A firefighting robot needs a point at its rear where a recovery vehicle can pull it straight back with 30 kN. The point belongs to the hull floor, a 25 mm steel plate 820 mm wide whose underside is free for 135 mm to either side of its middle and 200 mm ahead of its rear edge. Take that edge, at mid-width, as the datum. A sheet cowl hangs behind the hull; its opening is 200 mm wide at the floor's edge and reaches 33 mm above the floor's underside. The crew hooks on a shackle with a 22 mm pin, put in from below in mud and water. We need 30 a year.

The pull is straight and parallel to the floor, so a flat plate welded under it does the job without bends. I use 15 mm S355, laser cut.

The 32 mm hole takes the 22 mm pin easily, even with mud on it. Its centre lies 31 mm behind the floor's edge, which leaves 15 mm between floor and hole. Behind the hole stand 18 mm of steel: 30,000/(2 × 18 × 15) = 56 MPa in shear. The pin bears with 30,000/(22 × 15) = 91 MPa.

The plate runs 119 mm forward under the floor and widens to 140 mm there. That gives about 380 mm of weld along its sides and front. It tapers to the rear, and the corners round the hole have 25 mm radii so that they don't catch a rope.

CAD program (CadQuery, mm):

```python
"""Tow eye. The origin is the hole's centre on the plate's underside, 31 mm behind the floor's rear edge; +x is the rear, and the top (z = 15) lies against the floor."""

import cadquery as cq

TOW_T = 15

part = (
    cq.Workplane("XY")
    .polyline([(-150, -70), (-60, -70), (34, -34), (34, 34), (-60, 70), (-150, 70)])
    .close()
    .extrude(TOW_T)
    .edges("|Z and >X")
    .fillet(25)
    .faces(">Z")
    .workplane(origin=(0, 0, 0))
    .hole(32)
)

result = part
```
